- Purpose: one of two long levers on a hand-driven post hole digger. The user drives the tool down with it and pulls it sideways to close a blade.
- Datum: the height of the tool's pivot.
- Reach: the hands work up to 1,100 mm above the datum.
- Socket: a U-shaped steel channel, 39.2 mm wide inside, with a round back of 19.2 mm radius. It starts 35 mm above the datum. The handle must end no more than 75 mm below the datum, where soil packs in.
- Fixing: two M6 bolts cross the handle in the plane of the sideways pull, 16 mm above and 31 mm below the datum.
- Loads: 150 N sideways at the top; 1,000 N along the length.
- Mass: at most 1 kg.
- Conditions: bare or gloved hands, rain, nights outdoors.
- Quantity: 40,000 a year.

Bending decides this part. At the upper bolt the moment is 150 N × 1,084 mm = 163 Nm. A 38 mm round pole with a 6.6 mm hole through it has a section modulus of about 3,800 mm³ there, so the stress is 43 MPa, against roughly 100 MPa for dry ash. The pole weighs about 0.9 kg.

The 38 mm diameter also leaves 1.2 mm in the socket. Ash that gains eight points of moisture swells by about 0.8 mm, so a damp handle can still be changed.

I saw it from dried dowel with the grain along its length, 1,160 mm long, so that it runs 60 mm past the pivot and leaves 29 mm of wood beyond the lower bolt's centre. The two holes are drilled in a jig at 47 mm pitch. They are plain clearance holes, since wood holds no machine thread. The lower end stays square in the socket, and varnish slows the uptake of water. At the top, bare hands work and could pick up splinters from a sharp sawn edge, so I round it to a 3 mm radius before the handle is varnished.

CAD program (CadQuery, mm):

```python
"""Handle. The origin is on the pivot, and +x points down, toward the blade's tip."""

import cadquery as cq

LENGTH = 1400
HANDLE_D = 38
HANDLE_OFFSET = 51  # pivot to the handle's axis
HANDLE_END = 60  # pivot to the end that lies in the socket
TOP_R = 3  # rounds the top edge, where bare hands work
BOLT_XS = (-16, 31)
BOLT_HOLE = 6.6
TIP_X = 300
HANDLE_TOP = TIP_X - LENGTH

handle = (
    cq.Workplane("YZ")
    .workplane(offset=HANDLE_TOP)
    .center(0, -HANDLE_OFFSET)
    .circle(HANDLE_D / 2)
    .extrude(HANDLE_END - HANDLE_TOP)
    .faces("<X")
    .edges()
    .fillet(TOP_R)
    .copyWorkplane(cq.Workplane("XY"))
    .pushPoints([(x, 0) for x in BOLT_XS])
    .hole(BOLT_HOLE, HANDLE_OFFSET + HANDLE_D)
)

result = handle
```
